The roll drive in a robot's forearm needs a housing that is also part of the arm: all bending from the wrist, up to 14 N m, passes through it, and 10 N m of twist.

From the front face, z toward the output: the ring gear and motor mount are 44 mm across and end at z = -5.5. The gear's three keys reach radius 23.5 and leave 6 mm free at each cap screw. The rotor is 41 mm across and ends at -19, but its hub, 12 mm across, runs on to -20, and the end of its shaft, 10 mm across, to -21.5. A 43 mm board seats at -23.5 on M2 screws at radius 18.3, at 60°, 180° and 296°, and reads a magnet on the axis in front of it.

The front cap, 58 mm across, has six M2.5 screws on a 51 mm circle, starting at 30°. At z = -31 a plate with a 45 mm spigot has four such screws, at 30°, 150°, 210° and 330°. The harness must pass from the board to the front at 0°, and the motor leads come back at 120°. The motor sheds its heat here, in air up to 50 °C. 1,000 pieces a year.

I make this a plain round of 6061, 58 mm across and 31 mm long, milled from both ends. Aluminium spreads the motor's heat, and a round body needs no outer shaping beyond its diameter.

From the front come a 44 mm seat for the gear and a 42 mm room for the rotor. A 2 mm bulkhead follows, with a 13 mm hole that clears the rotor's hub by 0.5 mm all round and through which the board reads the magnet. From behind comes the board's bay, with a 45 mm seat for the plate and three pads 2 mm high under the board.

The wall is pocketed to 1.6 mm between six lands, each 6 mm wide. The lands hold the screws and stop the gear's keys from turning; the pockets are room for leads. As a bare 1.6 mm tube the wall would see 14,000 × 29 / 112,800 = 3.6 MPa, so the pockets leave ample strength.

Two curved slots pierce the bulkhead: at 0° for the harness and at 120° for the motor leads.

The part in build123d (millimetres):

```python
"""Forearm housing."""

import math
from dataclasses import dataclass
from functools import cache
from build123d import *

lead = 0.3
pitch = {2: 0.4, 2.5: 0.45, 3: 0.5, 4: 0.7, 5: 0.8, 8: 0.75, 12: 1}  # M8 and M12 are the fine threads of panel parts
counterbore = {2: 4.2, 2.5: 5, 3: 6, 4: 7.5}


@dataclass(frozen=True)
class Size:
    name: str
    d: float  # outside of housing and gear cap
    ring_d: float  # seat of the ring gear
    rear_d: float  # seat of the rear cap
    stator_d: float
    stack_h: float
    bearing: tuple  # crossed roller: bore, outside
    module: float
    stages: tuple  # teeth of the sun and width of the planets, from the motor on
    screw: float
    screw_r: float
    out_screw: float
    out_r: float
    out_grip: float  # metal under the heads of the output screws
    pilot_d: float
    lug: tuple  # half length, half width and reach of a lug that this housing does not have
    lug_screw: tuple  # from the axis: along the lug, across it
    lug_pin: tuple  # diameter, length
    fork: float  # from the arm's middle to a cheek's inner face
    stop_h: float  # height of the hard stop on the gear cap
    well_d: float  # room of the harness spiral, in the idle cheek

    r = property(lambda s: s.d / 2)
    motor_d = property(lambda s: s.ring_d - 2)
    land = property(lambda s: s.screw + 3.5)
    pad_d = property(lambda s: s.bearing[0] + 4)
    stop_r = property(lambda s: (s.pad_d / 2 + stop_corner + 0.1, s.r - skin - 2))
    rim_r = property(lambda s: s.screw_r + counterbore[s.screw] / 2 + 0.1)  # wall of the harness loop's room
    tooth_r = property(lambda s: s.rim_r - stop_corner - lead)
    loop_z = property(lambda s: cap_h + s.stop_h + lead + loop_floor_t)
    rim_z = property(lambda s: s.loop_z + loop_room - running_gap)
    pitch_r = property(lambda s: s.module * ring_teeth / 2)
    gear_z = property(lambda s: carrier_z - web_t * (len(s.stages) - 1) - sum(width + 2 * planet_gap for _, width in s.stages))
    seat_z = property(lambda s: s.gear_z - disc_t)
    post_h = property(lambda s: stack_lift + s.stack_h + 1)
    hub_z = property(lambda s: -s.post_h - running_gap)
    motor_room = property(lambda s: stack_lift + s.stack_h + coil_h + bell_t + 2 * running_gap)
    magnet_z = property(lambda s: -s.motor_room - bulkhead_t)
    floor_z = property(lambda s: s.seat_z - s.motor_room)
    bay_z = property(lambda s: s.floor_z - bulkhead_t)
    board_z = property(lambda s: s.bay_z - board_lift)
    rear_z = property(lambda s: s.bay_z - bay_depth)
    ratio = property(lambda s: math.prod(1 + ring_teeth / teeth for teeth, _ in s.stages))


SMALL = Size("Small", d=58, ring_d=44, rear_d=45, stator_d=35, stack_h=8, bearing=(30, 41), module=0.35, stages=((12, 2), (36, 3.5)),
             screw=2.5, screw_r=25.5, out_screw=3, out_r=12.5, out_grip=4.5, pilot_d=12, lug=(13, 25.5, 31.5), lug_screw=(27.7, 19),
             lug_pin=(3, 8), fork=28, stop_h=2.5, well_d=32)
ring_teeth = 108
planet_gap = 0.25
web_t = 1.5
cap_h, lip_t, roller_w, carrier_t, running_gap = 14.5, 2, 5, 3, 0.5
out_z = cap_h - lip_t  # the output bearing's face
roller_z = out_z - roller_w
carrier_z = roller_z - carrier_t
disc_t, bulkhead_t, board_lift, bay_depth = 2, 2, 2, 9.5
coil_h = 1.5
stack_lift = 2
bell_t = 1.5
skin, scallop_r, sensor_hole, way_w = 1.6, 3.5, 13, 5  # housing wall between the screw lands, and cable ways
way_arc = 10
six, between, rear_angles = range(30, 360, 60), range(0, 360, 60), (30, 150, 210, 330)
lead_angle = 120
stop_corner = 2.2
board_d = 43
board_r = 18.3
board_angles = (60, 180, 296)
loop_room = 5
loop_floor_t = 0.5
FLIP = Rot(180, 0, 0)


@dataclass(frozen=True)
class Holes:
    kind: str  # drill, flat (flat bottom), sink, ream or tap
    d: float
    places: list
    depth: float
    through: bool = False


def ring(radius, angles, z=0, down=False):
    return [Rot(0, 0, a) * Pos(radius, 0, z) * (FLIP if down else Pos()) for a in angles]


def sunk(places, depth):
    return [p * Pos(0, 0, -depth) for p in places]


def tapped(m, places, depth, through=False):
    return [Holes("tap", m, places, depth, through)]


def core_depth(row):
    """A blind thread is drilled three pitches deeper."""
    return row.depth + (0 if row.through else 3 * pitch[row.d])


UP, DOWN = (Align.CENTER, Align.CENTER, Align.MIN), (Align.CENTER, Align.CENTER, Align.MAX)


def cut_holes(rows):
    for row in rows:
        with Locations(*sunk(row.places, -lead)):
            if row.kind == "sink":
                Cone(0, row.depth + lead, row.depth + lead, align=DOWN, mode=Mode.SUBTRACT)
            else:
                Cylinder(row.d / 2, row.depth + lead, align=DOWN, mode=Mode.SUBTRACT)
            if row.kind == "tap" and not row.through:
                Cylinder((row.d - pitch[row.d]) / 2, core_depth(row) + lead, align=DOWN, mode=Mode.SUBTRACT)


def slab(sketch, z0, z1, mode=Mode.ADD, taper=0):
    extrude(Pos(0, 0, z0) * sketch, abs(z1 - z0), dir=(0, 0, z1 - z0), taper=taper, mode=mode)


def round_(d, z0, z1, mode=Mode.ADD, at=((0, 0),)):
    with Locations(*[(x, y, min(z0, z1)) for x, y in at]):
        Cylinder(d / 2, abs(z1 - z0), align=UP, mode=mode)


def seat(d, mouth, bottom):
    """A bore with a lead-in at its mouth."""
    round_(d, mouth, bottom, Mode.SUBTRACT)
    with Locations(Pos(0, 0, mouth) * (FLIP if bottom > mouth else Pos())):
        Cone(d / 2 - lead, d / 2 + lead, 2 * lead, align=DOWN, mode=Mode.SUBTRACT)


def polar(radius, angle):
    return radius * math.cos(math.radians(angle)), radius * math.sin(math.radians(angle))


def at_radius(sketch, radius):
    """The corners of a sketch that lie on a circle about its origin."""
    return [v for v in sketch.vertices() if abs(math.hypot(v.X, v.Y) - radius) < 1e-4
            and any(v in e.vertices() for e in sketch.edges().filter_by(GeomType.LINE))]


def wedge(start, end, reach=80):
    Polygon((0, 0), *[polar(reach, start + (end - start) * k / 6) for k in range(7)], align=None, mode=Mode.INTERSECT)


@cache
def scallops(s, angles):
    """The wall is pocketed between its screw lands; the pockets are the ways for the leads."""
    with BuildSketch() as one:
        Circle(s.r - skin)
        wedge(-30, 30)
        with PolarLocations(0, 2, -30, 120):
            Rectangle(2 * s.d, s.land, mode=Mode.SUBTRACT)
        fillet(at_radius(one, s.r - skin), scallop_r)
        Circle(s.motor_d / 2 - 1, mode=Mode.SUBTRACT)
    return Sketch([Rot(0, 0, a) * one.face() for a in angles])


def cable_slot(s, angle, width=way_w, inset=0):
    with BuildSketch() as slot:
        SlotArc(Edge.make_circle(s.r - skin - width / 2 - 0.4, start_angle=angle - way_arc, end_angle=angle + way_arc),
                width - 2 * inset)
    return slot.sketch


def motor_pockets(s, front=between, ways=(lead_angle,)):
    """Gear seat, motor room and bulkhead."""
    seat(s.ring_d, 0, s.seat_z)
    round_(s.motor_d, 0, s.floor_z, Mode.SUBTRACT)
    slab(scallops(s, front), 0, s.floor_z, Mode.SUBTRACT)
    round_(sensor_hole, s.floor_z, s.bay_z, Mode.SUBTRACT)
    for angle in ways:
        slab(cable_slot(s, angle, 2 * scallop_r), s.floor_z, s.board_z, Mode.SUBTRACT)


def board_bay(s, pockets=between, notches=(), d=None, mouth=None):
    """The bay behind the bulkhead. Three pads, tied to the wall, carry the board; cables lie in notches (angle, width, depth)."""
    d = d or s.rear_d
    seat(d, mouth or s.rear_z, s.board_z)
    if pockets:
        slab(scallops(s, pockets), s.rear_z, s.board_z, Mode.SUBTRACT)
    board_floor(s, d)
    for angle, width, depth in notches:
        with Locations(*ring(s.r, [angle], s.rear_z)):
            Box(2 * (s.r - d / 2 + 1.5), width, depth, align=UP, mode=Mode.SUBTRACT)


def board_floor(s, d):
    with BuildSketch() as floor:
        Circle(d / 2 - 0.5)
        with Locations(*ring(board_r + 10, board_angles)):
            SlotCenterToCenter(20, 5, mode=Mode.SUBTRACT)
        fillet(at_radius(floor, d / 2 - 0.5), scallop_r if d > board_d + 4 else stop_corner)
    slab(floor.sketch, s.board_z, s.bay_z, Mode.SUBTRACT)


def housing_holes(s, rear=True):
    return [*tapped(s.screw, ring(s.screw_r, six), 8),
            *tapped(2, ring(board_r, board_angles, s.board_z, down=True), board_lift + bulkhead_t, through=True),
            *(tapped(s.screw, ring(s.screw_r, rear_angles, s.rear_z, down=True), 7) if rear else [])]


with BuildPart() as housing:
    round_(SMALL.d, 0, SMALL.rear_z)
    board_bay(SMALL)
    motor_pockets(SMALL, ways=(0, lead_angle))
    cut_holes(housing_holes(SMALL))

result = housing.part
```
